A shallow steel desk drawer has a folded body that forms its floor and two sides. This part closes the front and the rear; there are two such drawers a desk, so 3,200 a year.

- The sides' inner faces are 308.6 mm apart, and their rims stand 109 mm above the floor. The part should finish level with the rims.
- Body sheet is 1 mm steel, open at both ends until this part goes in.
- At the front, a flat steel panel is fixed to its outer face.
- The pull's two M4 screws go in from inside the drawer, at ±128 mm from the centreline and 90 mm above the floor. Their heads are 7.6 mm across and must pass through this part, with the driver.
- The drawer carries 223 N (22.7 kg), and hands reach over the upper edge.

Front and rear ask for nearly the same wall, so one part does both. The rear one keeps two unused holes, which costs less than handling a second part.

It is 1 mm DC01 steel, laser cut and folded on the press brake, 308.6 mm wide and 109 mm high. Flanges of 15 mm at the bottom and both sides point into the drawer. They lie on the floor and against the sides, where spot-welding electrodes reach both sheets. The outer face stays flat for the front panel.

The upper edge is hemmed 9.5 mm down on the inside, so hands meet a fold and the edge is stiff. The flanges stop short of the corners, which gives the bends their relief.

Two 10 mm holes, 19 mm below the top edge, let the pull's screw heads and the driver through.

The model, in FreeCAD:

```python
"""Box end. The origin is in the middle of the outer face, 54.5 mm above the drawer's floor; Y is up and Z points into the drawer."""

import math

import FreeCAD as App
import Part
from FreeCAD import Vector

RELIEF = 0.5
CASE_W = 381
SKIN = 1
POST_H = 20
INSIDE_W = CASE_W - 4 * SKIN
BOX_H = 149
BODY_DROP = 33
BODY_RISE = 6
HEM = 8
END_FLANGE = 15
PULL_DROP = 52
ACCESS_D = 10
SLIDE_ROOM = 13.2
BODY_W = INSIDE_W - 2 * (POST_H + SLIDE_ROOM)  # outside width of the drawer's body
PULL_PITCH = 256
SIDES = (-1, 1)
PULL_HOLES = [s * PULL_PITCH / 2 for s in SIDES]

body_height = BOX_H - BODY_DROP - BODY_RISE
end_height = body_height - SKIN

width, corner = BODY_W - 2 * SKIN, 2 * SKIN + RELIEF
x, y = width / 2, end_height / 2
bend = 2 * SKIN  # outside radius; the inside radius is one thickness
hem_y = y - 1.5 * SKIN  # where the hem starts to turn

# Middles of the bend's arcs, measured in from the outer faces
outer_mid = bend * (1 - math.sqrt(0.5))
inner_mid = bend - SKIN * math.sqrt(0.5)


def extrude_profile(path, half):
    """Extrude a closed profile by half to each side. A pair in the path is the middle and end of an arc."""
    edges = []
    start = path[0]
    for step in path[1:] + path[:1]:
        if isinstance(step, tuple):
            middle, end = step
            edges.append(Part.Arc(start, middle, end).toShape())
        else:
            end = step
            edges.append(Part.LineSegment(start, end).toShape())
        start = end
    face = Part.Face(Part.Wire(edges))
    face.translate(half * -1)
    return face.extrude(half * 2)


# Bottom flange and hemmed top edge
hemmed = extrude_profile(
    [
        Vector(0, -y, END_FLANGE),
        Vector(0, -y, bend),
        (Vector(0, -y + outer_mid, outer_mid), Vector(0, -y + bend, 0)),
        Vector(0, hem_y, 0),
        (Vector(0, y, 1.5 * SKIN), Vector(0, hem_y, 3 * SKIN)),
        Vector(0, hem_y - HEM, 3 * SKIN),
        Vector(0, hem_y - HEM, 2 * SKIN),
        Vector(0, hem_y, 2 * SKIN),
        (Vector(0, hem_y + SKIN / 2, 1.5 * SKIN), Vector(0, hem_y, SKIN)),
        Vector(0, -y + bend, SKIN),
        (Vector(0, -y + inner_mid, inner_mid), Vector(0, -y + SKIN, bend)),
        Vector(0, -y + SKIN, END_FLANGE),
    ],
    Vector(x - corner, 0, 0),
)

# Side flanges
trough = extrude_profile(
    [
        Vector(-x, 0, END_FLANGE),
        Vector(-x, 0, bend),
        (Vector(-x + outer_mid, 0, outer_mid), Vector(-x + bend, 0, 0)),
        Vector(x - bend, 0, 0),
        (Vector(x - outer_mid, 0, outer_mid), Vector(x, 0, bend)),
        Vector(x, 0, END_FLANGE),
        Vector(x - SKIN, 0, END_FLANGE),
        Vector(x - SKIN, 0, bend),
        (Vector(x - inner_mid, 0, inner_mid), Vector(x - bend, 0, SKIN)),
        Vector(-x + bend, 0, SKIN),
        (Vector(-x + inner_mid, 0, inner_mid), Vector(-x + SKIN, 0, bend)),
        Vector(-x + SKIN, 0, END_FLANGE),
    ],
    Vector(0, y - corner, 0),
)

holes = [
    Part.makeCylinder(ACCESS_D / 2, SKIN, Vector(px, y + BODY_DROP - PULL_DROP, 0))
    for px in PULL_HOLES
]

result = hemmed.fuse(trough).cut(holes).removeSplitter()
Part.show(result)
```
